Design the front end of a spindle motor, which bolts it to the machine and holds its locating bearing; 2,000 a year. All depths are from the flange face. The machine has a 180 mm recess for a 4 mm pilot and takes four M12 bolts on a 215 mm circle at 45 degrees. A 62 x 8 mm shaft seal lies 1 to 9 mm deep, and an 85 x 19 mm bearing 17 to 36 mm deep. A circlip on the shaft, in front of the bearing, sweeps a 56 mm circle from 15.25 to 17 mm deep. A plate behind the bearing, whose 2.3 mm nose enters the bearing's seat, is pulled forward by four M6 screws on a 102 mm circle, each with an 11 x 1 mm bonded seal under its head. At 63 mm the shield meets a 205 mm square housing with a 178 mm bore and eight M6 threads, 40.5 and 92 mm from the middle planes. Winding ends reach radius 80 mm and start at 51 mm. Cooling air arrives from the housing's corners, outside radius 95 mm, and must escape. The bearing carries 2.6 kN across the shaft, among coolant splash.

Pilot, bearing and housing spigot must stay in line under 2.6 kN, and the shape is deep and ribbed. Sand-cast iron gives that stiffness, with 2.5 mm of stock on the faces to be turned.

A round barrel of 100 mm radius encloses the winding ends. Eight ribs, 15.5 mm wide, stand on it in line with the housing's threads, so long screws pass through solid metal from the flange face. The corners between them stay open, and the air leaves there behind the flange. The flange is 9 mm thick, with thicker pads at its corners that are machined to 16 mm under the bolt heads.

Bearing seat and spigot are turned in one chucking, and the pilot is ground true to the seat, with a relief at its root for the wheel. The bearing's shoulder has a 76 mm bore, so it touches the outer ring only. Pockets in the flange face leave a 9 mm wall between ribs.

The model, in FreeCAD:

```python
"""Front shield."""

import math
import FreeCAD as App
import Part
from FreeCAD import Vector

CLEAR = {3: 3.4, 4: 4.5, 5: 5.5, 6: 6.6, 8: 9}
SINK_D, SINK_DEPTH = 11, 6.5  # counterbore for an M6 cap screw
LEAD_IN, EDGE = 0.8, 0.5  # chamfer of bores and spigots, and of other turned edges
EDGE_BREAK = 0.3  # cut edges that a hand meets
SPIGOT_FIT = 0.08  # interference, which centres the shield until its screws hold it
STOCK = 2.5  # machining allowance on the iron castings
HALF = 102.5  # 205 square with clipped corners
FRONT_L = 63
PORT_OFF = 40.5
PORT_OUT = 92
FRONT_BORE_D = 178
FLANGE_HALF, FLANGE_CLIP, FLANGE_T = 104, 23, 9
PAD_HALF, PAD_CLIP, PAD_T = 100.5, 22, 18
BOLT_CIRCLE, BOLT_HOLE_D, BOLT_SEAT_D, BOLT_SEAT_T = 215, 14.5, 21, 16  # IEC 60072 flange FF215
PILOT_D, PILOT_H = 180, 4  # pilot 180 j6 of flange FF215, ground
PILOT_RELIEF_W, PILOT_RELIEF_DEPTH = 1, 0.2  # run-out for the grinding wheel
BARREL_R, RIB_W, RIB_R, SCALLOP_R, FRONT_DRAFT = 100, 15.5, 4, 11.5, 1.5
SPIGOT_L, WINDING_ROOM_R = 5, 84
FRONT_WALL_Z = (-8, -17)
FACE_POCKET_R, FACE_RIBS, FACE_RIB_W = 80, 8, 7  # ribs in the flange face
NOSE_R, NOSE_FACE_R, HUB_R, HUB_Z, BOSS_R = 38, 82, 58, -38, 9
SEAL_D = 62
SEAL_Z = -9
SEAL_STOP_D = 54
SEAL_STOP_T = 3
FRONT_BEARING, FRONT_BEARING_Z = (45, 85, 19), -36  # 6209: bore, outside, width
BEARING_STOP_D = 76  # shoulders that meet the outer ring only
RETAINER_CIRCLE = 102
BONDED_SEAL_D = 11
BONDED_SEAL_T = 1
SEALED_SINK_D, SEALED_SINK_DEPTH = BONDED_SEAL_D + 0.5, SINK_DEPTH + BONDED_SEAL_T
FRONT_PORTS = [(a * p, b * q) for p, q in ((PORT_OFF, PORT_OUT), (PORT_OUT, PORT_OFF)) for a in (1, -1) for b in (1, -1)]
ORIGIN, AXIS = Vector(0, 0, 0), Vector(0, 0, 1)


def tan(angle):
    return math.tan(math.radians(angle))


def asin(ratio):
    return math.degrees(math.asin(ratio))


def polar(radius, angle):
    return radius * math.cos(math.radians(angle)), radius * math.sin(math.radians(angle))


def circle_of(diameter, count, start=0):
    return [polar(diameter / 2, start + k * 360 / count) for k in range(count)]


def revolved(corners):
    """A round piece, from half its section: corners (radius, height) or (radius, height, fillet)."""
    points = [Vector(c[0], 0, c[1]) for c in corners]
    pieces = []
    for k, (corner, (_, _, *radius)) in enumerate(zip(points, corners)):
        if not radius:
            pieces.append((corner, None, corner))
            continue
        a = (points[k - 1] - corner).normalize()
        b = (points[(k + 1) % len(points)] - corner).normalize()
        half = a.getAngle(b) / 2
        reach = radius[0] / math.tan(half)
        middle = corner + (a + b).normalize() * (radius[0] / math.sin(half) - radius[0])
        pieces.append((corner + a * reach, middle, corner + b * reach))
    edges = []
    for (start, middle, end), following in zip(pieces, pieces[1:] + pieces[:1]):
        if middle is not None:
            edges.append(Part.Arc(start, middle, end).toShape())
        edges.append(Part.makeLine(end, following[0]))
    return Part.Face(Part.Wire(edges)).revolve(ORIGIN, AXIS, 360)


def octagon(radius, half, clip):
    """Corner arcs of a clipped square."""
    a, b = half - radius, half - clip - radius * tan(22.5)
    centres = (a, b), (b, a), (-b, a), (-a, b), (-a, -b), (-b, -a), (b, -a), (a, -b)
    return [(x, y, radius, 45 * k, 45 * k + 45) for k, (x, y) in enumerate(centres)]


def hanging(arcs, depth, angle):
    """A prism below z = 0 that narrows downward by its draft.

    Its profile runs counterclockwise through arcs (x, y, radius, from, to), joined by their tangents; hollow arcs run clockwise.
    """
    inset = depth * tan(angle)
    pieces = []
    for x, y, radius, start, end in arcs:
        centre = Vector(x, y, 0)
        levels = ((centre, radius), (Vector(x, y, -depth), radius - math.copysign(inset, end - start)))
        first, last = [[c + Vector(*polar(r, turn), 0) for c, r in levels] for turn in (start, end)]
        pieces.append((centre, end - start, first, last))
    top, bottom, faces = [], [], []
    for (centre, sweep, first, last), following in zip(pieces, pieces[1:] + pieces[:1]):
        slant = first if sweep > 0 else last
        for rim, point in zip((top, bottom), slant):
            rim.append(Part.Vertex(point).revolve(centre, AXIS, abs(sweep)))
        faces.append(Part.makeLine(*slant).revolve(centre, AXIS, abs(sweep)))
        after = following[2]
        if (after[0] - last[0]).Length > 1e-6:
            top.append(Part.makeLine(last[0], after[0]))
            bottom.append(Part.makeLine(last[1], after[1]))
            faces.append(Part.Face(Part.makePolygon([last[0], after[0], after[1], last[1], last[0]])))
    faces += [Part.Face(Part.Wire(top)), Part.Face(Part.Wire(bottom))]
    return Part.Solid(Part.Shell(faces))


def barrel_profile():
    """The barrel with a rib at each port."""
    r = 2.5
    low, high, tip = PORT_OFF - RIB_W / 2, PORT_OFF + RIB_W / 2, FLANGE_HALF - RIB_R
    u, v = asin((low - r) / (BARREL_R + r)), asin((high + r) / (BARREL_R + r))
    # room for the heads of the flange bolts
    bolt, inside, outside = BOLT_CIRCLE / 2, BARREL_R - r, SCALLOP_R + r
    s = math.degrees(math.acos((bolt**2 + inside**2 - outside**2) / (2 * bolt * inside)))
    t = asin(polar(inside, s)[1] / outside)
    half = [
        (*polar(BARREL_R + r, u), r, u + 180, 90),
        (tip, low + RIB_R, RIB_R, -90, 0),
        (tip, high - RIB_R, RIB_R, 0, 90),
        (*polar(BARREL_R + r, v), r, 270, v + 180),
        (0, 0, BARREL_R, v, 45 - s),
        (*polar(inside, 45 - s), r, 45 - s, 45 + t),
    ]
    quarter = half + [(*polar(bolt, 45), SCALLOP_R, 225 + t, 225 - t)]
    quarter += [(y, x, radius, 90 - b, 90 - a) for x, y, radius, a, b in reversed(half)]
    quarter.append((0, 0, BARREL_R, 90 - u, 90 + u))
    arcs = []
    for _ in range(4):
        arcs += quarter
        quarter = [(-y, x, radius, a + 90, b + 90) for x, y, radius, a, b in quarter]
    return arcs


def bay_profile():
    """A pocket between the ribs of the flange face; four ribs swell to bosses."""
    r, outer, step, boss = 3.5, FACE_POCKET_R - 2, 360 / FACE_RIBS, RETAINER_CIRCLE / 2
    side = FACE_RIB_W / 2 + r
    rim = asin(side / (outer - r))
    rib = step - asin(side / (NOSE_R + r))
    root = asin((BOSS_R + r) / (NOSE_R + r))
    neck = asin(side / (BOSS_R + r))
    x, y = polar(BOSS_R + r, neck)
    return [
        (*polar(outer - r, rim), r, -90, rim),
        (0, 0, outer, rim, step - rim),
        (*polar(outer - r, step - rim), r, step - rim, step + 90),
        (*polar(NOSE_R + r, rib), r, step + 90, rib + 180),
        (0, 0, NOSE_R, rib, root),
        (*polar(NOSE_R + r, root), r, root + 180, 270),
        (boss, 0, BOSS_R, 90, neck),
        (boss + x, y, r, neck + 180, 270),
    ]


def rough_spigot(diameter, root, tip):
    """A spigot as cast, with stock, draft and a rounded root."""
    radius, sunk = diameter / 2 + STOCK - 0.3, root - math.copysign(1, tip - root)
    return revolved([(0, sunk), (radius + 2.3, sunk), (radius + 2.3, root), (radius, root, 2), (radius - 0.3, tip), (0, tip)])


def front_shield_casting():
    """Parted at the back of the flange; the stock for machining is still on, and the seal's bore is solid, so that the hub is fed through it."""
    end, outer, inner = -FRONT_L - STOCK, *FRONT_WALL_Z
    spigot_end, pilot_top = end - SPIGOT_L, PILOT_H + STOCK
    seat, shoulder = FRONT_BEARING[1] / 2 - STOCK, FRONT_BEARING_Z + FRONT_BEARING[2] - STOCK
    back = Vector(0, 0, -FLANGE_T)

    flange = hanging(octagon(2, FLANGE_HALF, FLANGE_CLIP), FLANGE_T + STOCK, FRONT_DRAFT).mirror(ORIGIN, AXIS)
    barrel = hanging(barrel_profile(), -end - FLANGE_T, FRONT_DRAFT)
    pad_depth = PAD_T - FLANGE_T
    gap = Part.makeBox(2 * RIB_W, 2 * PORT_OFF, pad_depth + 2, Vector(PAD_HALF - RIB_W, -PORT_OFF, -pad_depth - 1))
    pads = hanging(octagon(2, PAD_HALF, PAD_CLIP), pad_depth, FRONT_DRAFT)
    pads = pads.cut([gap.rotated(ORIGIN, AXIS, 90 * k) for k in range(4)])

    depth = STOCK - outer
    pocket = hanging(bay_profile(), depth, 3)
    pocket = pocket.makeFillet(2.2, [e for e in pocket.Edges if e.BoundBox.ZMax < -depth + 0.01])
    pair = [p.translated(Vector(0, 0, STOCK)) for p in (pocket, pocket.mirror(ORIGIN, Vector(0, 1, 0)))]
    pockets = [p.rotated(ORIGIN, AXIS, 90 * k) for p in pair for k in range(4)]

    casting = flange.translated(back).multiFuse([
        barrel.translated(back),
        pads.translated(back),
        rough_spigot(PILOT_D, STOCK, pilot_top),
        rough_spigot(FRONT_BORE_D, end, spigot_end),
    ]).removeSplitter()
    casting = casting.cut(revolved([
        (0, spigot_end), (WINDING_ROOM_R + 0.5, spigot_end), (WINDING_ROOM_R - 1, inner, 5), (HUB_R + 1, inner, 5), (HUB_R, HUB_Z - STOCK, 2),
        (seat, HUB_Z - STOCK), (seat - 0.7, shoulder, 3), (0, shoulder)]))
    casting = casting.cut(revolved([(0, pilot_top), (FACE_POCKET_R + 1, pilot_top), (FACE_POCKET_R + 0.8, STOCK, 2), (0, STOCK)]))
    return casting.cut(pockets).removeSplitter()


def front_shield_bore():
    """Seal seat, circlip room and bearing seat, from the front to the rear."""
    seal, stop, room, seat = SEAL_D / 2, SEAL_STOP_D / 2, BEARING_STOP_D / 2, FRONT_BEARING[1] / 2
    web, shoulder = SEAL_Z - SEAL_STOP_T, FRONT_BEARING_Z + FRONT_BEARING[2]
    return [(seal + LEAD_IN, 0), (seal, -LEAD_IN), (seal, SEAL_Z), (stop, SEAL_Z), (stop, web), (room, web), (room, shoulder), (seat, shoulder),
            (seat, HUB_Z + LEAD_IN), (seat + LEAD_IN, HUB_Z)]


def pilot_relief():
    """The undercut at the pilot's root, from the flange face outward."""
    floor = PILOT_D / 2 - PILOT_RELIEF_DEPTH
    return [(floor, 0), (floor, PILOT_RELIEF_W - 2 * PILOT_RELIEF_DEPTH), (PILOT_D / 2, PILOT_RELIEF_W)]


def counterbore(x, y, sink_d, sink_depth):
    """An M6 clearance hole and its counterbore, down from the flange face."""
    return [Part.makeCylinder(CLEAR[6] / 2, FRONT_L, Vector(x, y, -FRONT_L)),
            Part.makeCylinder(sink_d / 2, sink_depth, Vector(x, y, -sink_depth))]


far, pilot, spigot = 1.5 * HALF, PILOT_D / 2, (FRONT_BORE_D + SPIGOT_FIT) / 2
tip, beyond, nose = -FRONT_L - SPIGOT_L, -FRONT_L - 2 * SPIGOT_L, NOSE_FACE_R
shield = front_shield_casting()
shield = shield.cut(revolved([
    (0, 2 * PILOT_H), (far, 2 * PILOT_H), (far, 0), *pilot_relief(), (pilot, PILOT_H - LEAD_IN), (pilot - LEAD_IN, PILOT_H),
    (nose + EDGE, PILOT_H), (nose, PILOT_H - EDGE), (nose, 0),
    *front_shield_bore(), (HUB_R + 3, HUB_Z), (HUB_R + 3, tip), (spigot - LEAD_IN, tip), (spigot, tip + LEAD_IN), (spigot, -FRONT_L),
    (far, -FRONT_L), (far, beyond), (0, beyond)]))

holes = []
for x, y in circle_of(BOLT_CIRCLE, 4, 45):
    seat = Vector(x, y, -BOLT_SEAT_T)
    holes.append(Part.makeCylinder(BOLT_SEAT_D / 2, STOCK, seat - Vector(0, 0, STOCK)))
    holes.append(Part.makeCylinder(BOLT_HOLE_D / 2, PAD_T, seat))
    holes.append(Part.makeCone(BOLT_HOLE_D / 2 + EDGE_BREAK, BOLT_HOLE_D / 2, EDGE_BREAK, seat))
for x, y in FRONT_PORTS:
    holes += counterbore(x, y, SINK_D, SINK_DEPTH)
for x, y in circle_of(RETAINER_CIRCLE, 4):
    holes += counterbore(x, y, SEALED_SINK_D, SEALED_SINK_DEPTH)
shield = shield.cut(holes).removeSplitter()

level_faces = [f for f in shield.Faces if f.BoundBox.ZLength < 0.01 and abs(f.CenterOfMass.z) < 0.1]
face, flange = sorted(level_faces, key=lambda f: f.Area)
mouths = [wire for wire in face.Wires + flange.Wires if wire.BoundBox.Center.Length > NOSE_R]
shield = shield.makeChamfer(EDGE_BREAK, [edge for wire in (flange.OuterWire, *mouths) for edge in wire.Edges])

result = shield
Part.show(result)
```
